A plasma torch is held by its round sleeve between two halves of a clamp. This is the removable front half. The datum is the torch's axis at the clamp's mid-height.

- Sleeve: 50.8 diameter, aluminium, to be gripped without marks.
- Rear half: 88 wide and 40 high, with a flat face 1 behind the axis and M6 threads, 16 deep, 35 to each side.
- The torch weighs 5 kg. Its tip is 352 below the datum and may be pushed with 75 N sideways or 200 N upward in a crash before the mount behind lets go. The sleeve must not slip or tilt.
- Only the front can be reached with a tool.
- Torches are changed in a hall full of sparks and metal dust.
- One a machine, 40 a year.

A push of 75 N at the tip turns the torch with 75 x 0.352 = 26 N m. Gripping the full 40 mm of height keeps the forces on the sleeve low, so the cap is as high and as wide as the rear half. With 3 kN in each of two M6 screws, friction holds 0.15 x 2 x 6000 = 1800 N against the upward push.

Its bore is cut to the sleeve's own 50.8 mm and touches it along an arc, which spares the surface. The cap's flat faces stop 1 mm in front of the axis. With the rear half's 1 mm that leaves a 2 mm gap, so the screws close on the sleeve and not on each other.

It is 6061, milled from bar, with 10.6 mm of metal at the front and sloped shoulders. Counterbores give the M6 heads a flat seat 18 mm from the axis. A 30 mm screw then holds 11 mm of thread.

The model, in FreeCAD:

```python
"""Clamp cap."""

import FreeCAD as App
import Part
from FreeCAD import Vector

CLEAR = {3: 3.4, 4: 4.5, 5: 5.5, 6: 6.6, 8: 9, 10: 11, 12: 13.5}
CLAMP = (88, 98, 40)
CLAMP_SCREWS = (-35, 35)
CAP_EAR = 18
SLEEVE = 50.8
Y = Vector(0, 1, 0)


def outline(points, high):
    """A block, centred on z = 0, with its outline through points (x, y, corner radius)."""
    corners = [Vector(x, y, -high / 2) for x, y, r in points]
    block = Part.Face(Part.makePolygon(corners + corners[:1])).extrude(Vector(0, 0, high))
    for x, y, r in points:
        edges = [e for e in block.Edges if e.CenterOfMass.distanceToPoint(Vector(x, y, 0)) < 0.01]
        block = block.makeFillet(r, edges)
    return block


def drill(shape, spots, way, d, depth):
    return shape.cut([Part.makeCylinder(d / 2, depth, Vector(*s), way) for s in spots])


def make_clamp_cap():
    wide, _, high = CLAMP
    cap = outline([(wide / 2, -1, 1), (-wide / 2, -1, 1), (-wide / 2, -CAP_EAR, 2), (-22, -CAP_EAR - 18, 10), (22, -CAP_EAR - 18, 10), (wide / 2, -CAP_EAR, 2)], high)
    cap = cap.cut(Part.makeCylinder(SLEEVE / 2, high + 2, Vector(0, 0, -high / 2 - 1)))
    spots = [(x, -CAP_EAR - 18, 0) for x in CLAMP_SCREWS]
    cap = drill(cap, spots, Y, CLEAR[6], CAP_EAR + 17)
    cap = drill(cap, spots, Y, 11, 18)
    return cap


result = make_clamp_cap()
Part.show(result)
```
